- Lets a rabbit of up to 2.5 kg climb from the grass to a raised floor.
- Datum: the hinge pin at the ramp's head, 491.9 mm above the ground.
- The pin lies 1 mm beyond the head's end and 12.1 mm below the ramp's underside, because a 10 mm batten is glued under the head.
- Two hinges are screwed up through the batten. Their four 3 mm screws lie 6.5 mm from the head's end, 32 and 58 mm to each side of the centreline, and enter the ramp by about 5 mm.
- The foot rests on the lawn, at most 611 mm horizontally from the pin.
- The floor opening above is 190 mm wide.
- Cleats will be glued across the tread.
- Load: 50 N at mid-length.
- Wet grass, droppings and claws; 5,000 a year.

I use exterior plywood, because a solid board this wide would cup on wet grass. A width of 180 mm leaves 5 mm on each side in the opening.

The slope follows from the room. At 41.5° the foot lands 588 mm from the pin, inside the 611 mm allowed, and the ramp is 765 mm long.

At 9 mm thick, a 50 N load at mid-length gives 50 x 573 / 4 = 7,200 N·mm over 2,430 mm³, or 3 MPa. The hinge screws also set the thickness: their pilots go 5.5 mm deep, which leaves 3.5 mm under the animal's feet.

The foot is sawn at the slope's angle so that it lies flat on the ground and does not stand on a sharp edge. The head is cut square. Everything else is straight sawing, with four 2.1 mm pilots drilled from below.

The part in OpenSCAD (millimetres):

```openscad
/*
Ramp. The tread lies at z = 0; the foot is cut level and the head square.

x runs up the slope from the foot's tip. The hinge pin, the brief's datum, lies at x = RAMP_L + 1, z = -21.1.
*/

$fn = 96;

BAR_T = 18;
SILL = 512;
END_PLAY = 0.5;
STOP_T = 10;
PLY = 9;
RAMP_W = 180;
RAMP_ANGLE = 41.5;
RAMP_PLAY = 1;
RAMP_HINGES = [-45, 45];  // two hinges under the ramp's head let its foot follow the ground
HINGE_SCREW_L = 16;
PILOT_DRILL = 2.1;
HINGE_T = 1;
KNUCKLE = 4.2;
HINGE_HOLE_X = 7.5;
HINGE_HOLE_Y = 13;

PIN_Z = SILL - BAR_T - KNUCKLE / 2;
TREAD_UP = PLY + STOP_T + KNUCKLE / 2;  // from the hinge pins to the tread, square to the slope
RAMP_L = (PIN_Z + TREAD_UP * cos(RAMP_ANGLE)) / sin(RAMP_ANGLE) - RAMP_PLAY;
LEAF_SPOTS = [for (y = RAMP_HINGES, side = [-1, 1]) [RAMP_PLAY - HINGE_HOLE_X, y + side * HINGE_HOLE_Y]];

eps = 0.01;

module pilots() {
    depth = HINGE_SCREW_L - (HINGE_T + STOP_T) + END_PLAY;
    translate([RAMP_L, 0, -PLY - eps])
        for (spot = LEAF_SPOTS)
            translate(spot)
                cylinder(h = depth + eps, d = PILOT_DRILL);
}

module ramp() {
    difference() {
        rotate([90, 0, 0])
            linear_extrude(height = RAMP_W, center = true)
                polygon([[0, 0], [PLY / tan(RAMP_ANGLE), -PLY], [RAMP_L, -PLY], [RAMP_L, 0]]);
        pilots();
    }
}

ramp();
```
